Two cage panels of a drone soccer ball meet end to end at each joint. A carbon rod inside them carries all bending and shear. Your part stops them from sliding apart.

Datum: the joint plane and the common axis. Each panel ends in a round stub, 5.5 mm in diameter, whose face is 0.1 mm from the joint plane. On the side that faces out of the ball it has a window 2.6 mm wide, from 3.8 to 6.6 mm from the joint plane. The stubs run into 5 mm rings whose surface is 17.8 mm from the joint plane, with R2.5 blends.

The pull in a hard knock is 24 N. Each stub must push in by hand, and the joint must be released beside the pitch. Reach no more than 5 mm from the axis. 25,000 a year; dry indoor use.

With bending carried elsewhere, this can be a light snap. At 25,000 a year it is moulded, in impact-modified PA6 because it flexes at every fitting.

Two collars, 5 mm long and 7.6 mm across, guide the stubs. Between them only a shallow leaf of the tube's wall remains on the outer side, 21 mm long and notched to a 4.8 mm waist. It bows outward as a stub passes its peg, at an estimated 2.5% strain, and lifting it frees the stub again. The bores flare from 5.7 to 6.1 mm, which leads the stubs in and lets the collars rock as the leaf bows.

Each peg has a ramp in front and overlaps the stub by 0.7 mm. Its rear face is hooked by 15°, so a pull draws it deeper into the window. The waist has about 5 mm² of section, so 24 N gives 5 MPa of direct tension, before bending from the pegs' offset. Two slides form the bores. They can't reach behind the pegs, where each hooked face undercuts the core between them by 0.2 mm, so this core needs two small lifters that move at least 0.3 mm toward the middle as they push the part off.

CAD program (CadQuery, mm):

```python
"""Panel connector. It only keeps the two stubs on their pin: the spine is a shallow leaf that bows outward as a stub passes its peg."""

from math import radians, tan
import cadquery as cq


def tand(angle):
    return tan(radians(angle))


STRUT_D = 5.5
LINK_L, LINK_D, COLLAR_L = 31, 7.6, 5
SOCKET_D, MOUTH_D = STRUT_D + 0.2, STRUT_D + 0.6  # the flare leads a stub in, and lets a collar rock while the spine bows
SPINE_EDGE, WAIST_W, NOTCH_R = 2, 4.8, 3.5
PEG_AT, PEG_L, PEG_W, PEG_H, PEG_LAND, PEG_HOOK = 4, 2.2, 2.2, 0.8, 0.5, 15
PEG_PLAY = 0.1


def peg():
    """The barb in the roof of a socket whose mouth is toward +x: a ramp in front, and behind it a hooked face that a pull draws deeper in."""
    root, tip = SOCKET_D / 2 + PEG_PLAY, SOCKET_D / 2 - PEG_H
    return (
        cq.Workplane("XZ")
        .polyline([(PEG_AT, tip), (PEG_AT + PEG_LAND, tip), (PEG_AT + PEG_L, root), (PEG_AT + (root - tip) * tand(PEG_HOOK), root)])
        .close()
        .extrude(PEG_W / 2, both=True)
    )


def collar_bore():
    """The flared bore of the connector's collar at +x."""
    inner, mouth = LINK_L / 2 - COLLAR_L, LINK_L / 2
    return (
        cq.Workplane("XZ")
        .polyline([(inner, 0), (mouth, 0), (mouth, MOUTH_D / 2), (inner, SOCKET_D / 2)])
        .close()
        .revolve(360, (0, 0), (1, 0))
    )


barb, flare = peg(), collar_bore()
link = (
    cq.Workplane("YZ", origin=(-LINK_L / 2, 0, 0))
    .circle(LINK_D / 2)
    .circle(SOCKET_D / 2)
    .extrude(LINK_L)
)
link = link.cut(
    cq.Workplane("XY", origin=(0, 0, SPINE_EDGE - LINK_D))
    .box(LINK_L - 2 * COLLAR_L, 2 * LINK_D, LINK_D, centered=(True, True, False))
)
notch_y = WAIST_W / 2 + NOTCH_R
link = link.cut(
    cq.Workplane("XY")
    .pushPoints([(0, -notch_y), (0, notch_y)])
    .circle(NOTCH_R)
    .extrude(LINK_D)
)
for angle in (0, 180):
    link = link.cut(flare.rotate((0, 0, 0), (0, 0, 1), angle))
    link = link.union(barb.rotate((0, 0, 0), (0, 0, 1), angle))

result = link
```
